This part knocks darts out of a toy launcher. Six darts stand in a turning drum, their tails on a circle of radius 10.5 mm. Ramps on the drum, between radii 13.4 and 15.1, push the striker back by 5 mm and then drop away.

The striker slides parallel to the drum, 21 mm from the drum's axis, in a round bore. Taking the housing's joint as zero and forward as positive, the bore is 6.65 mm across back to -10.3, where a wall closes it, and about 6.4 mm forward to 18.8. The striking face moves between -6 and -1 and meets the darts' tails at -2. A slot at least 2.8 mm wide, from the rear wall to 9.2, opens the bore toward the drum. Two cheeks 2.66 mm apart guide whatever reaches in toward the drum.

A coil spring, 4 mm outside, stands on a post on the rear wall. It needs 18.7 mm of length when cocked and then pushes with 8.2 N. Greased; 60,000 a year.

When cocked, the striking face is only 4.3 mm from the rear wall, yet the spring needs 18.7 mm. So the striker is a hollow plunger and the spring works inside it: 6.4 mm outside, 4.45 mm inside, closed by 1.6 mm at the front.

One finger does both jobs. It reaches 11.5 mm from the plunger's axis, over the ramps and just past the dart's centre. It is 2.4 mm wide, to run between the cheeks, and 3.6 mm thick. The ramp pushes about 3.5 mm from the plunger's wall, so bending there is 8.2 x 3.5 / 5.2 = 5.5 MPa. A gusset in front of the finger ties it to the plunger and stays clear of the ramps. The knock is harder than this slow push and lands 7.3 mm from the wall. Leaving the gusset aside, 45 x 5.2 / 7.3 = 32 N there would bring moist nylon to its yield, about 45 MPa. The knock's force isn't known, so moulded strikers must be fired for the toy's whole life before the part is released.

Nylon is chosen because it is tough under repeated knocks and slides well on greased plastic. It is moulded upright. The plunger tapers toward its closed end, which is the mould's draft, and its 19.6 mm length keeps it from tilting under the off-centre push.

CAD program (CadQuery, mm):

```python
"""Striker. Its finger points to -x and has its striking face on z = 0. Finger, cheeks, bore and ramps are greased."""

import math
import cadquery as cq

FIT_DRAFT = 0.52  # degrees on walls
DART_CIRCLE = 10.5
RAMP_R = (13.4, 15.1)
STRIKER_OUT = 21
STRIKER_D = 6.4
STRIKER_LENGTH = 20
FINGER = (2.4, 3.6)

wide, thick = FINGER
slope = math.tan(math.radians(FIT_DRAFT))
top = STRIKER_LENGTH - thick - 0.4
bore_r, bore_top = 4.45 / 2, STRIKER_LENGTH - thick - 2

sleeve = (
    cq.Workplane("XZ")
    .polyline([
        (bore_r, -thick),
        (STRIKER_D / 2, -thick),
        (STRIKER_D / 2 - (top + thick) * slope, top),
        (0, top),
        (0, bore_top),
        (bore_r - (bore_top + thick) * slope, bore_top),
    ])
    .close()
    .revolve(360, (0, 0), (0, 1))
)

root = -2.4  # finger and gusset end inside the sleeve's wall
tip = DART_CIRCLE - STRIKER_OUT - 1
finger = (
    cq.Workplane("XY", origin=(0, 0, -thick))
    .moveTo((tip + root) / 2, 0)
    .rect(root - tip, wide)
    .extrude(thick, taper=FIT_DRAFT)
)

# gusset, clear of the ramps
foot = RAMP_R[1] + 0.6 - STRIKER_OUT
gusset = (
    cq.Workplane("XY", origin=(0, 0, -0.2))
    .moveTo((foot + root) / 2, 0)
    .rect(root - foot, wide - 2 * 0.05)
    .workplane(offset=5.2)
    .moveTo((-3.2 + root) / 2, 0)
    .rect(root + 3.2, wide - 2 * 0.1)
    .loft(ruled=True)
)

result = sleeve.union(finger).union(gusset)
```
